Where the 29.97 mm rod leaves an electric cylinder, one removable ring holds its guide bush (34 mm outside, 20 mm long) and a double-lip wiper (groove 38 mm across, 5 mm wide), and centres the cylinder in a machine's 60 mm bore, standing 2 mm proud of the mounting face. Behind that face the head offers a 60.2 mm recess 5 mm deep, a 50 mm bore down to 11.5 mm, an M48x1.5 thread from there to 22.8 mm and a 48.5 mm relief on to a web at 25.8 mm, which the rod passes through a 31 mm bore. Fitters must change wiper and bush from the front with a pin spanner, six 5 mm pins on a 51 mm circle; the machine carries side loads, the rod drags with about 30 N, coolant sprays the face, and the yearly need is 500.

The ring has to come out forwards, so it screws in with M48x1.5 behind a 60 mm flange that seats at the bottom of the recess. A 49.96 mm neck centres it in the 50 mm bore and carries the O-ring, ahead of the thread.

Stainless 303 stands the coolant and turns well. Pilot, neck, thread and bush seat are cut from hollow bar in one chucking, because the rod's line depends on all of them.

Inside, a 1 mm land with a 31 mm bore parts the wiper from the bush. The bush is pressed in from the rear and ends flush with the ring, 0.3 mm short of the head's web, so it cannot work out. The spanner holes are 4 mm deep and end well ahead of the O-ring groove. They are 5.3 mm across, since holes of 5 mm, the same as the pins, would leave six pins no play to enter.

The model, in FreeCAD:

```python
"""Pilot ring.

z = 0 is the ring's front face, 2 mm ahead of the head's mounting face, and z runs toward the rear.
"""

import math
import FreeCAD as App
import Part
from FreeCAD import Vector

SLIP = 0.04  # play of a spigot in its bore
GLAND_W = 2.1
GLAND_DEPTH = 1.15
DRILL_POINT = 140
ROD_D = 30
PILOT_D = 60
PILOT_FLANGE_L = 7
PILOT_NECK_D, PILOT_NECK_END, PILOT_GLAND = 50, 13, 9
PILOT_THREAD, PILOT_RELIEF = (48, 1.5), (45.7, 3)
SPANNER_HOLES, SPANNER_D, SPANNER_PCD, SPANNER_DEPTH = 6, 5.3, 51, 4  # 0.3 of play for the spanner's 5 mm pins
WIPER_LIP_BORE, WIPER_LIP_L = 36.4, 1.5
WIPER_D, WIPER_L = 38, 5  # groove of a double-lip wiper 30 x 38 x 5, ISO 6195 C
WIPER_END = WIPER_LIP_L + WIPER_L
BUSH_D = 34
BUSH_L = 20
ROD_CLEAR, BUSH_Z = ROD_D + 1, WIPER_END + 1  # a land parts wiper and bush
PILOT_L = BUSH_Z + BUSH_L
PILOT_OUTSIDE = [(PILOT_D, 0, 0.3), (PILOT_D, PILOT_FLANGE_L, 0.3), (PILOT_NECK_D - SLIP, PILOT_FLANGE_L), (PILOT_NECK_D - SLIP, PILOT_NECK_END, 0.4),
                 (PILOT_THREAD[0], PILOT_NECK_END), (PILOT_THREAD[0], PILOT_L, 1)]
PILOT_INSIDE = [(WIPER_LIP_BORE, 0, 0.3), (WIPER_LIP_BORE, WIPER_END), (ROD_CLEAR, WIPER_END), (ROD_CLEAR, BUSH_Z), (BUSH_D, BUSH_Z), (BUSH_D, PILOT_L, 0.5)]


def polar(radius, angle):
    return radius * math.cos(math.radians(angle)), radius * math.sin(math.radians(angle))


def circle_of(radius, count, first=0):
    return [polar(radius, first + 360 * k / count) for k in range(count)]


def contour(corners, outside=True):
    """The points (diameter, z) of a turned contour, with its chamfers; its two ends run out into end faces."""
    face = -10 if outside else 10
    path = [(corners[0][0] + face, corners[0][1]), *corners, (corners[-1][0] + face, corners[-1][1])]
    points = []
    for before, (d, z, *cut), after in zip(path, path[1:], path[2:]):
        for other in (before, after) if cut else ():
            share = cut[0] / math.hypot((other[0] - d) / 2, other[1] - z)
            points.append((d + (other[0] - d) * share, z + (other[1] - z) * share))
        if not cut:
            points.append((d, z))
    return points


def half_section(outside, inside):
    """Half of a turned shape."""
    rim = contour(outside)
    core = contour(inside, False)
    points = [Vector(d / 2, 0, z) for d, z in rim + core[::-1]]
    return Part.Face(Part.makePolygon(points + points[:1]))


def band(inner, outer, z, width):
    """The section of a plain ring or groove."""
    return half_section([(outer, z), (outer, z + width)], [(inner, z), (inner, z + width)])


def gland(bore, z):
    """The section of the O-ring groove in a spigot for that bore."""
    return band(bore - 2 * GLAND_DEPTH, bore + 1, z, GLAND_W)


def turned(section):
    return section.revolve(Vector(0, 0, 0), Vector(0, 0, 1), 360)


def point_of(d, angle=DRILL_POINT):
    return d / 2 / math.tan(math.radians(angle / 2))


def blind(places, d, depth, angle=DRILL_POINT):
    """Drills from the places, against their z."""
    point = point_of(d, angle)
    drill = Part.makeCylinder(d / 2, depth, Vector(0, 0, -depth))
    drill = drill.fuse(Part.makeCone(0, d / 2, point, Vector(0, 0, -depth - point)))
    return [drill.transformed(place.toMatrix()) for place in places]


def front(z, points):
    """Places on a front face, with their z pointing forward, out of the ring."""
    return [App.Placement(Vector(x, y, z), App.Rotation(Vector(1, 0, 0), 180)) for x, y in points]


ring = turned(half_section(PILOT_OUTSIDE, PILOT_INSIDE))
ring = ring.cut(turned(band(ROD_CLEAR, WIPER_D, WIPER_LIP_L, WIPER_L)))
ring = ring.cut(turned(gland(PILOT_NECK_D, PILOT_GLAND)))
ring = ring.cut(turned(band(PILOT_RELIEF[0], PILOT_D, PILOT_NECK_END, PILOT_RELIEF[1])))
ring = ring.cut(blind(front(0, circle_of(SPANNER_PCD / 2, SPANNER_HOLES, 90)), SPANNER_D, SPANNER_DEPTH))

result = ring.removeSplitter()
Part.show(result)
```
